Two ball bearings on one shaft are preloaded by a wave washer between their outer rings. This part keeps the inner rings at the matching distance.

- Shaft: 16.99 mm.
- Inner rings: 17 mm bore, 21.2 mm outside. The shields next to them stand still and begin at 21.6 mm.
- Between the outer rings: a shoulder 1.5 mm long, and the washer at a working height of 1.5 mm. The washer's bore is 24.7 mm and its rate 40 N/mm.
- Preload 45 N, within 5 N.
- A nut clamps the inner rings with about 1.3 kN.
- Quantity: 1,500 a year.

Length is what matters. Shoulder plus working height gives 1.5 + 1.5 = 3.0 mm. An error of 0.1 mm changes the preload by 0.1 x 40 = 4 N, so ordinary turning holds the limit.

The outside is 20.4 mm, which bears on the inner rings and stays 0.6 mm clear of the shields. The bore is 17.1 mm, a free slide on the shaft. Chamfers of 0.3 mm at both ends of the bore help it on.

These leave about 81 mm² of end face, so 1.3 kN presses with 16 MPa. Aluminium 7075 bears that easily. It is turned from tube, which leaves little to bore out, and the second end is faced in a collet.

CAD program (build123d, mm):

```python
"""Bearing spacer. Longer than the shoulder between the outer rings by the wave washer's working height; 0.1 of error changes the preload by 4 N."""

from build123d import *

EDGE = 0.3  # broken edges and small lead-ins
SHOULDER_L = 1.5
WASHER_H = 1.5
LAND_D = 20.4  # bears on the inner rings
SPACER_BORE = 17.1
SPACER_L = SHOULDER_L + WASHER_H
UP = (Align.CENTER, Align.CENTER, Align.MIN)


def rims(part, *places):
    """The circular edges at each (diameter, height)."""
    return [e for e in part.edges().filter_by(GeomType.CIRCLE)
            if any(abs(2 * e.radius - d) < 1e-3 and abs(e.arc_center.Z - z) < 1e-3 for d, z in places)]


with BuildPart() as spacer:
    Cylinder(LAND_D / 2, SPACER_L, align=UP)
    Hole(SPACER_BORE / 2)
    chamfer(rims(spacer, (SPACER_BORE, 0), (SPACER_BORE, SPACER_L)), EDGE)

result = spacer.part
```
